- Lets a player set one control of a floor pedal by hand, and read the setting while standing.
- Heights are from the pedal's face, on the shaft's axis.
- Shaft: plain round aluminium, 6.35 mm diameter, ending at 12.5 mm.
- Below it, a fixed M7 bushing ends at 4.0 mm. The knob must not rub on it.
- The shaft turns 300 degrees between its own stops, and the knob must not slip on it.
- Neighbouring shafts are 30 mm away at the closest, and fingers need 12 mm between knobs.
- It must come off again for repair.
- Four per pedal: 20,000 a year.
- Sweaty hands, knocks from shoes.

At 20,000 a year a round part like this is turned, knurled, drilled and parted off from bar in one cycle. I use aluminium 6061-T6, anodised black.

A diameter of 14.5 mm leaves 15.5 mm to the next knob. The grip is a standard straight knurl: 57 ribs at 0.8 mm pitch, 0.35 mm deep, with 0.6 mm chamfers at both ends.

The 6.4 mm bore is 8.1 mm deep and seats on the shaft's end. The knob's underside therefore stops 4.4 mm above the face, 0.4 mm clear of the bushing, with no gauge needed at assembly.

An M3 set screw in a cross hole 4.5 mm up grips the plain shaft. The wall there is 3.7 mm at the knurl's roots, about seven turns of thread.

Opposite the screw, a groove 1 mm wide and 0.3 mm deep runs out to the rim. Cut after anodising, it shows as a bright line on black.

CAD program (FreeCAD, mm):

```python
"""Knob. z = 0 is its underside, 4.4 mm above the pedal's face."""

from math import cos, pi, sin
import FreeCAD as App
import Part
from FreeCAD import Vector

WALL = 2.5
SHAFT_L = 15
KNOB_D, KNOB_H, KNOB_CHAMFER, KNOB_GAP, RIB_PITCH, RIB_H = 14.5, 12.5, 0.6, 4.4, 0.8, 0.35
BORE_D = 6.4
BORE_CHAMFER = 0.2
SET_D = 3
SET_Z = 4.5
BORE_DEPTH = SHAFT_L - WALL - KNOB_GAP  # the knob seats on the shaft's end, clear of the bushing
POINTER_W, POINTER_DEPTH, POINTER_FROM = 1, 0.3, 2

ribs = round(pi * KNOB_D / RIB_PITCH)
# crests and roots in turn
radii = [KNOB_D / 2 - k % 2 * RIB_H for k in range(2 * ribs)]
points = [Vector(r * cos(pi * k / ribs), r * sin(pi * k / ribs), 0) for k, r in enumerate(radii)]
knob = Part.Face(Part.makePolygon(points + points[:1])).extrude(Vector(0, 0, KNOB_H))

# chamfers
flat = KNOB_D / 2 - KNOB_CHAMFER
lower = Part.makeCone(flat, flat + KNOB_H / 2, KNOB_H / 2)
upper = Part.makeCone(flat + KNOB_H / 2, flat, KNOB_H / 2, Vector(0, 0, KNOB_H / 2))
envelope = lower.fuse(upper)
knob = knob.common(envelope)

knob = knob.cut(Part.makeCylinder(BORE_D / 2, BORE_DEPTH))
knob = knob.cut(Part.makeCone(BORE_D / 2 + BORE_CHAMFER, BORE_D / 2, BORE_CHAMFER))
knob = knob.cut(Part.makeCylinder(SET_D / 2, KNOB_D, Vector(0, 0, SET_Z), Vector(0, -1, 0)))

floor_z = KNOB_H - POINTER_DEPTH
pointer = Part.makeBox(
    POINTER_W, KNOB_D / 2, POINTER_DEPTH, Vector(-POINTER_W / 2, POINTER_FROM, floor_z)
).fuse(Part.makeCylinder(POINTER_W / 2, POINTER_DEPTH, Vector(0, POINTER_FROM, floor_z)))
knob = knob.cut(pointer)

result = knob.removeSplitter()
Part.show(result)
```
